Hair scissors have a steel ring for the ring finger, and bare steel is hard on the skin. Design the soft lining for it. Positions are from the ring's centre and mid-plane.

- Ring: bore 20.2 mm at the mid-plane, widening by 6° a side toward both faces; faces 1.8 mm either side of the mid-plane; bore edges rounded 0.7 mm.
- The ring is 25.4 mm across outside, and another steel ring touches it there at every stroke. Keep clear of that contact.
- Fingers up to 16 mm across must pass.
- The finger presses with up to 40 N, and slides in and out all day.
- The owner takes the lining out by hand for more room, and puts it back without tools or glue.
- It meets oil, wet hair and disinfectant.
- Quantity: 50,000 a year.

Something that is pinched out by hand and still stays put has to be elastic and hook over the ring. I mould it in TPE as a short tube with a bead at each end. The common styrenic grades swell in oil and would work loose, so it must be an oil-resistant one, such as a soft polyether TPU.

The wall is 1 mm inside the ring's bore, which leaves an 18.2 mm opening for a 16 mm finger. Spread over 16 mm of finger and the ring's 3.6 mm, 40 N is only 0.7 MPa, and the steel backs the wall.

The groove between the beads is 3.3 mm wide for a 3.6 mm ring and 20.5 mm across for a 20.2 mm bore, so it presses 0.15 mm into every face. Its floor follows the ring's 6° slopes. The beads lap the ring by 1.5 mm, to 23.2 mm across, and stay inside the 25.4 mm where the rings touch.

The height is 6.2 mm, with rounded beads for the finger to slide over. The opening widens by 2° toward both ends so that the cores draw; slides form the groove.

The model, in CadQuery:

```python
"""Finger insert."""

from math import radians, tan
import cadquery as cq

HANDLE = 1.8                            # half the thickness of the ring, which lies about z = 0
DRAFT = 6
BORE_ROUND = 0.7
FINGER_BORE = 10.1
INSERT_WALL, INSERT_H, INSERT_DRAFT = 1, 6.2, 2
FLANGE, BEAD_R, LIP_R = 1.5, 1, 0.3             # lap over the ring; the bead's outer radius; its edge toward the ring
GRIP = 0.15                                     # the groove presses so far into the bore and the faces of the ring
GROOVE = HANDLE - GRIP                          # half its width

bore = FINGER_BORE

top = INSERT_H / 2
mouth, root = INSERT_WALL - top * tan(radians(INSERT_DRAFT)), -GROOVE * tan(radians(DRAFT))
upper = [
    (bore - INSERT_WALL, 0),
    (bore - mouth, top),
    (bore + FLANGE, top),
    (bore + FLANGE, GROOVE),
    (bore - root + GRIP, GROOVE),
    (bore + GRIP, 0),
]
lower = [(r, -z) for r, z in reversed(upper[1:-1])]

insert = cq.Workplane("XZ").polyline(upper + lower).close().revolve(360, (0, 0, 0), (0, 1, 0))

# the bead: its outer edges, then the mouths of the bore
insert = insert.faces(">Z or <Z").edges(cq.selectors.RadiusNthSelector(-1)).fillet(BEAD_R)
insert = insert.faces(">Z or <Z").edges(cq.selectors.RadiusNthSelector(0)).fillet(BEAD_R + LIP_R)

# the groove: its lips, then its corners
insert = (
    insert.faces("|Z").faces(">Z[1] or >Z[2]")
    .edges(cq.selectors.RadiusNthSelector(-1)).fillet(LIP_R)
)
insert = (
    insert.faces("|Z").faces(">Z[1] or >Z[2]")
    .edges(cq.selectors.RadiusNthSelector(0)).fillet(BORE_ROUND)
)

result = insert
```
